An incubator's lid has a welded aluminium frame that takes all the load. We want the outer shell that covers it, 400 a year. Heights are from the cabinet's top, with the lid shut; depths are from the lid's middle, front negative.

The frame is 945 mm wide, runs from -350 to 368 mm in depth and from 14.5 to 65.3 mm in height. A 1.5 mm liner lies on it, with a 724 x 380 mm viewing opening in the middle, and the shell is glued onto that liner. A clear pane of 950 x 406 x 6 mm is bonded on top of the shell over the opening. At the front a separate finger grip, 312 mm wide and reaching up to 46 mm, fills a gap in the shell's edge. It is wiped with detergent and 70% ethanol, at up to 60 °C inside.

A cover 980 mm wide that carries no load is a job for a formed sheet. I take 3.2 mm ABS, thermoformed, because an injection tool this size would not pay for 400 a year.

The middle is a flat valley at 70 mm, so its underside meets the liner at 66.8. It is just wide enough for the pane. In front of it and behind it the shell rises in two rounded rails to about 114 mm, which stiffen the wide sheet.

Forming asks for walls that lean 3° and rounded edges, here 8 mm at the ends and 12 along the profile. It allows no undercut, which is why the grip stays separate. After forming, a router trims the lower edge at 17 mm, so only 2.5 mm of frame shows below. It also cuts the viewing opening and the grip's gap, with 0.3 mm of play round the grip.

The part in FreeCAD (millimetres):

```python
"""Lid shell."""

import FreeCAD as App
import Part
from FreeCAD import Vector
from math import cos, radians, sin, sqrt, tan

HALF_D = 370
SLOPE = 10
HALF_U = HALF_D / cos(radians(SLOPE))
LID_W = 980
SHELL = 3.2
DRAFT = 3
EDGE_R = 8
CREASE, HUMP, VALLEY, NOSE_R = Vector(0, 373, 75), Vector(0, 283, 114), Vector(0, 207, 70), 100
LID_LOW = 17
WINDOW = (724, 380, 15)
GRIP_W = 312
GRIP_TOP = 46
GRIP_PLAY = 0.3


def outline(*points):
    return Part.Face(Part.makePolygon([*points, points[0]]))


def arc(centre, radius, start, end):
    """Arc about centre between two unit directions."""
    middle = (start + end).normalize()
    return Part.Arc(centre + start * radius, centre + middle * radius, centre + end * radius).toShape()


def section(base, inset):
    """The rounded profile in the YZ plane, less inset all round."""
    lean, r = radians(DRAFT), EDGE_R + 4

    # centre of the nose arc from CREASE to HUMP
    chord = HUMP - CREASE
    inward = Vector(0, -chord.z, chord.y).normalize()
    nose = (CREASE + HUMP) * 0.5 + inward * sqrt(NOSE_R**2 - (chord.Length / 2) ** 2)

    def corner(point, normal, along):
        """Centre of the rounding between the nose arc and a straight line."""
        rise = normal.dot(point - nose) - r
        return nose + normal * rise + along * sqrt((NOSE_R - r) ** 2 - rise**2)

    # outward normals of the straight lines
    front = Vector(0, cos(lean), sin(lean))
    uphill = (HUMP - VALLEY).normalize()
    slope = Vector(0, -uphill.z, uphill.y)
    up = Vector(0, 0, 1)

    crease = corner(CREASE, front, Vector(0, -sin(lean), cos(lean)))
    hump = corner(HUMP, slope, uphill)
    valley = VALLEY + (slope + up) * (r / (1 + slope.dot(up)))
    nose_start = (crease - nose).normalize()
    nose_end = (hump - nose).normalize()

    foot = Vector(0, CREASE.y + (CREASE.z - base) * tan(lean) - inset / cos(lean), base)
    floor = valley - up * (r + inset)
    half = [
        Part.makeLine(foot, crease + front * (r - inset)),
        arc(crease, r - inset, front, nose_start),
        arc(nose, NOSE_R - inset, nose_start, nose_end),
        arc(hump, r - inset, nose_end, slope),
        Part.makeLine(hump + slope * (r - inset), valley - slope * (r + inset)),
        arc(valley, -(r + inset), slope, up),
    ]
    other = [e.mirror(Vector(0, 0, 0), Vector(0, 1, 0)) for e in reversed(half)]
    top = Part.makeLine(floor, Vector(0, -floor.y, floor.z))
    bottom = Part.makeLine(Vector(0, -foot.y, foot.z), foot)
    return Part.Face(Part.Wire([*half, top, *other, bottom]))


def hood(width, low, inset=0):
    """The solid shape of the lid down to z = low, less inset all round."""
    lean, base = tan(radians(DRAFT)), -40
    side = width / 2 - inset
    profile = section(base, inset)
    profile.translate(Vector(-width, 0, 0))
    body = profile.extrude(Vector(2 * width, 0, 0))

    y = -2 * HALF_U
    ends = outline(
        Vector(-side + low * lean, y, low),
        Vector(side - low * lean, y, low),
        Vector(side - 200 * lean, y, 200),
        Vector(200 * lean - side, y, 200),
    ).extrude(Vector(0, 4 * HALF_U, 0))
    body = body.common(ends).removeSplitter().Solids[0]

    # all edges of the two end faces but the lowest
    edges = [
        e
        for f in body.Faces
        if abs(f.normalAt(0, 0).x) > 0.9
        for e in f.Edges
        if e.CenterOfMass.z > low + 1
    ]
    return body.makeFillet(EDGE_R - inset, edges)


shell = hood(LID_W, LID_LOW).cut(hood(LID_W, 0, SHELL))

length, depth, corner_r = WINDOW
window = Part.makeBox(length, depth, 4 * SHELL, Vector(-length / 2, -depth / 2, VALLEY.z - 2 * SHELL))
window = window.makeFillet(corner_r, [e for e in window.Edges if e.BoundBox.ZLength > 2 * SHELL])
shell = shell.cut(window)

grip_w = GRIP_W + 2 * GRIP_PLAY
grip = Part.makeBox(grip_w, 20, GRIP_TOP, Vector(-grip_w / 2, -HALF_U - 10, GRIP_PLAY))
shell = shell.cut(grip)

result = shell.removeSplitter()
Part.show(result)
```
